Twelve probes on a measuring bench are zeroed on a flat master that takes the place of a car's sunroof panel. This is the master.

- Datum: the middle of its underside. In plan it copies the panel, 688 × 255 mm, because stops touch its rear edge at x ±228 and its left end at y 80.
- It rests by weight alone on three points: (0, −116) and (±205, 116).
- Probes push up with 0.7 N each at (±165, −116), (±330, −116), (±330, 0), (±82, 116), (±165, 116) and (±330, 116).
- Four 60 mm suction cups lift it at x −272 and 260, y −43 and 68.
- It must press on every rest with at least 3 N and sag no more than 0.1 mm. Its mass may reach 10 kg.
- Raised and turned, it passes under a bar 97 mm above its underside.
- Indoor use; 12 a year.

Weight decides the thickness here. The springs take W/4 − 2.45 N as the share left on each rear rest. MDF 10 mm thick would weigh about 13 N and leave 0.8 N there. At 25 mm it weighs 4,337 cm³ × 0.75 g = 3.25 kg, or 32 N. That leaves 5.5 N on each rear rest and 12 N on the front one.

Stiffness follows. Even if the board were held only at its middle, each 344 mm half would sag wL⁴/8EI = 0.08 mm, with E at 3 GPa.

MDF routes flat and square in one set-up and is light to handle. Paint seals it and gives the cups a smooth face. Its drawback is damp: the board can swell or bow, so it has to be measured again before the probes are zeroed on it. Aluminium 10 mm thick would stay truer and weigh under 5 kg, but it costs more to buy and to machine flat. There is a 50 mm hole in the middle, clear of cups, rests and probes.

The part in FreeCAD (millimetres):

```python
"""Lifting plate. The master panel, on which the probes are zeroed."""

import FreeCAD as App
import Part
from FreeCAD import Vector

PLATE = (688, 255, 25)
PLATE_HOLE = 50

length, width, height = PLATE
plate = Part.makeBox(length, width, height, Vector(-length / 2, -width / 2, 0))
plate = plate.cut(Part.makeCylinder(PLATE_HOLE / 2, height))

result = plate
Part.show(result)
```
